- Job: a level crossbar that holds one end of an upright switchgear plate in a welded cabinet frame. One sits at the bottom and one at the top.
- Frame: two parallel steel rails, each 50 wide, with 750 clear between them. The bar rests on them, or hangs under them at the top.
- Plate: lies flat against the bar's front face. It has clearance holes for M5 screws at the middle and 320 to each side, 15 from the rails' face.
- Room: an air window begins 52 from the rails' face; behind the plate 200 is free.
- Load: plate and gear weigh up to 50 kg. Take 500 N at mid-span, level or upright.
- The screws come out for service, from the front only.
- Dry indoor air up to 65 °C.
- 120 a year.

The bar must span 750 mm, offer a flat face and take screws from one side. Square tube in S235, 30 × 30 × 2, does this with only sawing and drilling, and it welds straight to the rails. At 800 long it laps 25 onto each rail.

At 500 N the moment is 500 × 750 / 4 = 94 N·m. At the middle hole, with the load level, the stress is about 60 MPa, and the bar bends by under 1 mm. The 30 height puts the screw line on the tube's centre and stays well clear of the air window.

A 2 mm wall holds only two and a half turns of M5 thread. The three holes are therefore 7 mm, for blind rivet nuts, and go through the front wall only. The nuts are set after the frame is coated.

The model, in OpenSCAD:

```openscad
// Plate bearer.

$fn = 96;

RIVET_HOLE = 7;
WIDTH = 850;
TUBE = 50;
WALL = 2;
TUBE_R = 4;
POST_X = (WIDTH - TUBE) / 2;
BEARER = 30;
GEAR_SCREW_XS = [-320, 0, 320];
eps = 0.01;

// A square with corners of radius r.
module rounded_square(size, r) {
    offset(r = r)
        square(size - 2 * r, center = true);
}

// A square tube along x.
module tube(size, length) {
    rotate([90, 0, 90])
        difference() {
            linear_extrude(length, center = true)
                rounded_square(size, TUBE_R);
            linear_extrude(length + 2 * eps, center = true)
                rounded_square(size - 2 * WALL, TUBE_R - WALL);
        }
}

module bearer() {
    difference() {
        tube(BEARER, 2 * POST_X);
        for (x = GEAR_SCREW_XS)
            translate([x, 0, 0])
                rotate([90, 0, 0])
                    cylinder(h = BEARER, d = RIVET_HOLE);
    }
}

bearer();
```
